This plate is the backbone of a small quadcopter (20,000 a year) and, measured from the craft's centre with x forward, carries motors at (±36.7, ±44.3) mm, each on three M2 screws on a 9 mm circle with one pointing outward in y, and each with a shaft end and 3.2 mm clip reaching 1.4 mm below its foot. It also takes M2 screws for 4 mm hexagon posts at (25, ±10.8) and (-31, ±8) and for the electronics at (20.2, 0), (-22.8, 0) and (-1.3, ±15.2), and two upright camera plates, 1.5 mm thick between y = 7.0 and 8.5 on each side, with tabs from x = 26.8 to 28.8 and chins hanging down from x = 34.55 forward. Between them a 14 mm wide camera tilts, and its lower back edge dips up to 0.6 mm below this plate's top face, from x = 32.2 forward. Each motor lifts with 0.9 N and sends three 1.3 mm leads inward side by side, a 2 mm wide cable tie must close round an edge at the right front, centred at (12.1, -10.4), and an aerial plug 2.4 mm across at (6.1, -5.4) is fitted from below.

Everything mounts on one plane, so a flat sheet does the whole job. I rout it from 2 mm phenolic laminate, which is cheap and insulates the electronics above. Each motor pad is held by two struts with an open window between them. The end strut is 4.6 mm wide, so the three leads, 3.9 mm together, lie on it. Taken alone on a 35 mm lever it sees 0.9 x 35/3.07 = 10 MPa, against about 130 MPa for the sheet. A crash load near 11 N will break it.

Screw holes are 2.2 mm, and a 4.0 mm hole under each motor clears the shaft's clip. The camera slots have 0.05 mm of play a side, with 0.6 mm radius reliefs at their square ends because the cutter is round. A 3.4 mm wide rail takes the cable tie at the place given. The vent beside it ends there in a sharp angle: with that corner at x = 10 and rounded at 1 mm, the rounding would be in the way of 1.9 mm of the tie's 2 mm width. So I carry the corner back to x = 8.8 and round it at 0.6 mm, like the reliefs, and the rail's edge runs straight from 0.3 mm behind the tie. The price is a thinner web behind this vent, which tapers from 2.4 mm at the spine to 1.5 mm near the rail. Vents lighten the middle, leaving a 5.6 mm spine, and one of them gives access to the aerial plug.

The model, in CadQuery:

```python
"""Bottom plate."""

from math import acos, cos, radians, sin, sqrt, tan
import cadquery as cq

M2_CLEAR = 2.2
DIAGONAL, MOTOR_X = 115, 36.7
MOTOR_Y = round(sqrt((DIAGONAL / 2) ** 2 - MOTOR_X**2), 1)
BOTTOM_T = 2.0
CHEEK_T = 1.5
FRONT_POST, REAR_POST = (25, 10.8), (-31, 8)
POSTS = [(x, side * y) for x, y in (FRONT_POST, REAR_POST) for side in (-1, 1)]
STRUT_AT, STRUT_ANGLE, STRUT_W = (31.8, 22), 24, 4.6  # end strut: a point on its middle, its angle to y
SIDE_STRUT = (9, 13)  # side strut at 45 degrees: where its two edges would cross x = 0
RAIL_ANGLE, RAIL_IN, RAIL_OUT = 49, 14.1, 17.5  # rail beside the board: its normal, its edges' distances from the centre
FLARE_X, FLARE_Y = 19.3, 18.6  # the front struts widen round their standoffs, from this y to this x on the rail
SHAFT_HOLE_D, SPINE = 4.0, 2.8
CHEEK_Y, SLOT_PLAY, RELIEF_R = 7.0, 0.05, 0.6
BOTTOM_TAB = (26.8, 28.8)
CHIN_X = 34.5
BAY_X = 31.5
JAW_Y = CHEEK_Y + CHEEK_T + SLOT_PLAY
BOLT_CIRCLE = 9
MOTORS = {"rear right": (-1, -1), "front right": (1, -1), "front left": (1, 1), "rear left": (-1, 1)}  # sides in x and y
BOARD_X = -1.3
MOUNT_X, MOUNT_Y = 21.5, 15.2
MOUNTS = [(0, -MOUNT_Y), (MOUNT_X, 0), (0, MOUNT_Y), (-MOUNT_X, 0)]


def rounded_line(corners):
    """Straights and arcs round corners (x, y, radius)."""
    points = [cq.Vector(c[0], c[1]) for c in corners]
    path = cq.Workplane("XY")
    for k, (p, corner) in enumerate(zip(points, corners)):
        radius = corner[2] if len(corner) > 2 else 0
        start = p
        if radius:
            u, v = (points[k - 1] - p).normalized(), (points[(k + 1) % len(points)] - p).normalized()
            half = acos(u.dot(v)) / 2
            reach = radius / tan(half)
            start, end = p + u * reach, p + v * reach
            middle = p + (u + v).normalized() * (radius * (1 / sin(half) - 1))
        path = path.lineTo(start.x, start.y) if k else path.moveTo(start.x, start.y)
        if radius:
            path = path.threePointArc((middle.x, middle.y), (end.x, end.y))
    return path.close()


def flipped(corners, sx=1, sy=1):
    return [(sx * c[0], sy * c[1], *c[2:]) for c in corners][:: sx * sy]


def both_sides(half):
    """A whole outline from its left half."""
    return half + flipped(half, sy=-1)


def strut_x(y, side):
    """The end strut's outer (1) or inner (-1) edge at y."""
    return STRUT_AT[0] + (y - STRUT_AT[1]) * tan(radians(STRUT_ANGLE)) + side * STRUT_W / 2 / cos(radians(STRUT_ANGLE))


def rail_y(x, edge):
    return (edge - x * cos(radians(RAIL_ANGLE))) / sin(radians(RAIL_ANGLE))


def tab_slot(x0, x1):
    """The slot for a camera plate's tab, round at the back, with a relief for the cutter at its square end."""
    back, front, half_w = x0 - SLOT_PLAY, x1 + SLOT_PLAY, CHEEK_T / 2 + SLOT_PLAY
    slot = (
        cq.Workplane("XY")
        .moveTo(back, -half_w)
        .lineTo(front, -half_w)
        .lineTo(front, half_w)
        .lineTo(back, half_w)
        .threePointArc((back - half_w, 0), (back, -half_w))
        .close()
        .extrude(BOTTOM_T)
    )
    relief = (
        cq.Workplane("XY")
        .center(front - RELIEF_R, 0)
        .slot2D(2 * half_w + 2 * RELIEF_R, 2 * RELIEF_R, 90)
        .extrude(BOTTOM_T)
    )
    return slot.union(relief)


CHEEK_LINES = [(0, side * (CHEEK_Y + CHEEK_T / 2)) for side in (-1, 1)]
MOTOR_PLACES = [(sx * MOTOR_X, sy * MOTOR_Y) for sx, sy in MOTORS.values()]
MOTOR_BOLTS = [
    (
        sx * MOTOR_X + BOLT_CIRCLE / 2 * cos(radians(sy * 90 + 120 * k)),
        sy * MOTOR_Y + BOLT_CIRCLE / 2 * sin(radians(sy * 90 + 120 * k)),
    )
    for sx, sy in MOTORS.values()
    for k in range(3)
]
STACK_BOLTS = [(BOARD_X + x, y) for x, y in MOUNTS]

arm = [(strut_x(38.3, 1), 38.3, 1.5), (44, 39.4, 2), (44.8, 43.5, 0.3), (40.6, 46.2, 6), (40, 51.5, 0.3), (35.3, 51.9, 4),
       (28.8, 28.8 + SIDE_STRUT[1], 15), (4.3, 4.3 + SIDE_STRUT[1], 4.5)]
nose = [(BAY_X, CHEEK_Y + 0.2, 1), (CHIN_X, CHEEK_Y + 0.2), (CHIN_X, JAW_Y), (37.3, JAW_Y), (37.3, 11.1, 1.5), (strut_x(11.1, 1) + 0.6, 11.1, 3.6)]
tail = [(-strut_x(11, 1), 11, 1.2), (-32.8, 10.6, 2), (-34, 6, 1), (-30.3, 3.6, 4)]
window = [(7.7, 7.7 + SIDE_STRUT[0], 4), (21.5, rail_y(21.5, RAIL_OUT), 4.9), (strut_x(36.3, -1), 36.3, 1.5), (31, 31 + SIDE_STRUT[0], 1.8)]
front_window = [window[0], (FLARE_X, rail_y(FLARE_X, RAIL_OUT), 4), (strut_x(FLARE_Y, -1), FLARE_Y, 4), *window[2:]]
vents = [[(10, SPINE, 1), (17, SPINE, 1), (18.5, 4.2, 1), (22, 4.2, 0.8), (22, 6, 0.8), (14.6, rail_y(14.6, RAIL_IN), 1), (8.8, rail_y(8.8, RAIL_IN), RELIEF_R)],  # the last corner lies behind the cable tie, which closes round the rail at (12.1, -10.4)
         [(0.5, SPINE, 1), (7.6, SPINE, 1), (7.6, 9.8, 1), (0.5, 11, 1)],
         [(-17, SPINE, 1), (-3, SPINE, 1), (-3, 11, 1), (-9.5, rail_y(9.5, RAIL_IN), 1), (-15.5, rail_y(15.5, RAIL_IN), 1)]]

plate = rounded_line(both_sides(nose + arm + [(0, 18.8, 0.3)] + flipped(arm, sx=-1) + tail)).extrude(BOTTOM_T)
for sy in (1, -1):
    for opening in [front_window, flipped(window, sx=-1), *vents]:
        plate = plate.cut(rounded_line(flipped(opening, sy=sy)).extrude(BOTTOM_T))
for x, y in CHEEK_LINES:
    plate = plate.cut(tab_slot(*BOTTOM_TAB).translate((x, y, 0)))
plate = plate.cut(
    cq.Workplane("XY")
    .pushPoints([(CHIN_X + RELIEF_R, side * JAW_Y) for side in (-1, 1)])
    .circle(RELIEF_R)
    .extrude(BOTTOM_T)
)

result = (
    plate.faces(">Z")
    .workplane(origin=(0, 0, 0))
    .pushPoints(POSTS + MOTOR_BOLTS + STACK_BOLTS)
    .hole(M2_CLEAR)
    .pushPoints(MOTOR_PLACES)
    .hole(SHAFT_HOLE_D)
)
```
